A sanding brush hangs upright and carries 24 abrasive strips, which slide into its hub from below. Something has to keep them from dropping out, and has to come off quickly when they are changed.

- The strips' round feet, 6.7 mm across, stand on a circle of radius 85 mm. They end 0.1 mm above the hub's lower end face.
- That end face is 162 mm in diameter and has three M6 threads on radius 45.
- In its middle, a 30 mm washer and two M16 nuts hold the brush together. They must not be disturbed.
- From radius 91 outwards the strips bend freely; stay inside radius 95.
- Each strip weighs 220 g. The brush is shaken at up to 12 m/s² and turns at up to 600 rpm.
- There are two brushes to a machine: 80 pieces a year.

A flat ring under all 24 feet is the quickest thing to take off: three screws, and every strip is free. It is laser-cut from 6061-T6, with no other work.

The outside diameter of 180 mm covers the feet, which reach to radius 88.4, and stays inside the part of the strips that bends. The bore of 50 mm passes over the 30 mm washer and the nuts, so the brush stays clamped while the ring is off.

Shaken downwards, the strips press on it with 24 x 0.22 x (9.81 + 12) = 115 N, at 40 mm outside the screws. Only the three screws hold it, so each takes 115 / 3 = 38 N, or 38.3 x 40 = 1,530 N mm. Even if no more than 20 mm of the sheet's width bore that at each screw, less the 6.6 mm hole, the section modulus would be 13.4 x 3² / 6 = 20 mm³ and the stress 76 MPa; 6061-T6 yields at about 240 MPa. The three 6.6 mm holes are evenly spaced, so the ring doesn't unbalance the brush.

The part in CadQuery (millimetres):

```python
"""Strip ring. ."""

import cadquery as cq

CLEAR = {3: 3.4, 4: 4.5, 5: 5.5, 6: 6.6, 8: 9, 10: 11, 12: 13.5, 16: 17.5, 20: 22}
HUB_D = 180
STRIP_RING = (50, 3)
STRIP_RING_SCREWS = (45, 3, 6)


result = (
    cq.Workplane("XY")
    .circle(HUB_D / 2)
    .circle(STRIP_RING[0] / 2)
    .extrude(STRIP_RING[1])
    .faces(">Z")
    .workplane(origin=(0, 0, 0))
    .polarArray(STRIP_RING_SCREWS[0], 0, 360, STRIP_RING_SCREWS[1])
    .hole(CLEAR[STRIP_RING_SCREWS[2]])
)
```
